In a remote with three AAA cells side by side, this contact joins the plus pole of one cell to the minus end of the next. Two are used, so 400,000 a year.

Take the battery bay's roof as y = 0 and the middle between the two cells as x = 0. The cell axes are at x ±5.4, y 5.4. The plate pushes in along y against the bay's end wall, behind ribs that leave a 0.4 mm slot and stand 1.4 mm off the wall at their front. Across, the plastic leaves 20.6 mm at the roof and slightly more toward the mouth. The ribs end 7 mm from the roof, and the battery door closes the bay at 10.9 mm.

A plus pole is 3.7 mm across and 1.2 mm long, 0.8 mm at the shortest, and must be met before its cell's shoulder lands on the ribs. At the other cell, a coil spring with a 4.5 mm inside diameter is soldered on. Current is at most 140 mA. It must stay put when cells are changed.

The slot sets the thickness, so I stamp the plate from 0.3 mm DC01 steel strip and nickel-plate it for contact and solder. At 140 mA its resistance does not matter. The blank is 20.4 × 10.7 mm with rounded corners and slides in freely.

One tooth on each side edge, 5.2 mm from the roof, stands out 0.38 mm. It bites about 0.2 mm into the plastic and holds the plate without glue or screws.

Two dimples, 0.7 mm high with 2.4 mm flat tops, sit on the cell axes. One reaches forward to the plus pole between the ribs. The other is 3.8 mm across at its foot and centres the spring for soldering. As both dimples are alike, the same plate serves at either end of the bay.

CAD program (CadQuery, mm):

```python
"""Link plate."""

import cadquery as cq

AAA_PITCH = 10.8
AAA_Z = 7.2
BAY_ROOF = 12.6
PLATE_T = 0.3
PLATE_H = 10.7
TAB_W = 2.6
TAB_L = 2.3
TAB_HOLE = 1
TAB_HOLE_Y = TAB_W / 2 - TAB_L  # for a plate with a solder tab; this one has none
DIMPLE_D, DIMPLE_H, DIMPLE_Y = 2.4, 0.7, BAY_ROOF - AAA_Z  # a dimple meets even the shortest plus pole between the ribs, or centres a spring
TOOTH_Y, TOOTH = 5.2, 0.38  # a tooth on each edge bites 0.2 into its slot


def plate_outline(cells, tab):
    """A contact plate's blank as (x, y, corner radius); its edge y = 0 stands on the bay's roof."""
    half = (cells * AAA_PITCH - 1.2) / 2
    side = [(TAB_W / 2, -TAB_L, 0.8), (TAB_W / 2, 0, 0.3)] * tab + [(half, 0, 0.6), (half, TOOTH_Y - 1.4, 0.3), (half + TOOTH, TOOTH_Y, 0.15), (half, TOOTH_Y + 0.4, 0.15), (half, PLATE_H, 0.6)]
    return side + [(-x, y, r) for x, y, r in side[::-1]]


def dimple_places(cells):
    return [((k - (cells - 1) / 2) * AAA_PITCH, DIMPLE_Y) for k in range(cells)]


cells = 2
tab = False

corners = plate_outline(cells, tab)
plate = cq.Workplane("XY").polyline([(x, y) for x, y, _ in corners]).close().extrude(PLATE_T)
for x, y, radius in corners:
    plate = plate.edges(cq.selectors.NearestToPointSelector((x, y, PLATE_T / 2))).fillet(radius)
if tab:
    plate = plate.cut(cq.Workplane("XY").center(0, TAB_HOLE_Y).circle(TAB_HOLE / 2).extrude(PLATE_T))

cone = cq.Solid.makeCone(DIMPLE_D / 2 + DIMPLE_H, DIMPLE_D / 2, DIMPLE_H)
dimples = cq.Workplane("XY").pushPoints(dimple_places(cells)).eachpoint(lambda loc: cone.moved(loc))
plate = plate.union(dimples.translate((0, 0, PLATE_T))).cut(dimples)

result = plate
```
